Fuel leaves a polyethylene tank with a 3 mm wall through a 20 mm hole in its floor, and a bought hose elbow has to be held and sealed there. The elbow's 10 mm stem is 26 mm long from its shoulder, with a 1.5 mm O-ring 4 to 6 mm from the shoulder and M10 × 1 thread on the last 10 mm; a back nut, 14 mm across flats and 5 mm thick, goes on inside the tank. The joint carries kerosene at up to 0.05 bar and the tug of a hose, should leave settled water behind, and is needed 48 times a year.

A 3 mm wall is too thin to hold an elbow, so a thick boss is welded into it. It must be HDPE like the tank, or it won't weld. I turn it from rod and ream the bore, since the O-ring seals there.

The boss is 20 mm long. That leaves 6 mm of stem for the 5 mm nut, all of it on thread, and keeps the O-ring in plain bore. The 10.1 mm bore squeezes the ring, which stands about 10.8 mm across in its groove.

Outside, a flange 32 mm across and 9 mm thick gives the weld a broad face round the hole. A 19.9 mm spigot goes through the hole and ends 8 mm above the tank's floor. The stem's mouth stands 14 mm above the floor, so water settles below it. The nut, 16.2 mm over its corners, is smaller than the hole, so elbow and nut can be fitted before welding.

The model, in CadQuery:

```python
"""Outlet boss. The elbow's O-ring seals in its plain bore, and a nut inside holds the elbow. Water settles below the mouth.
Drawn upside down: z = 0 is the outer face of the tank's wall, 3 mm below its floor, and z runs down, out of the tank."""

import cadquery as cq

OUTLET_HOLE = 20
OUTLET_ENDS = (-11, 9)

inside, outside = OUTLET_ENDS
edge = 0.8

result = (
    cq.Workplane("XY")
    .circle(32 / 2)
    .extrude(outside)
    .faces("<Z")
    .edges()
    .chamfer(edge)
    .faces("<Z")
    .workplane(origin=(0, 0, 0))
    .circle((OUTLET_HOLE - 0.1) / 2)
    .extrude(-inside)
    .faces("<Z")
    .workplane(origin=(0, 0, 0))
    .hole(10.1)
    .edges("<Z or >Z")
    .chamfer(edge)
)
```
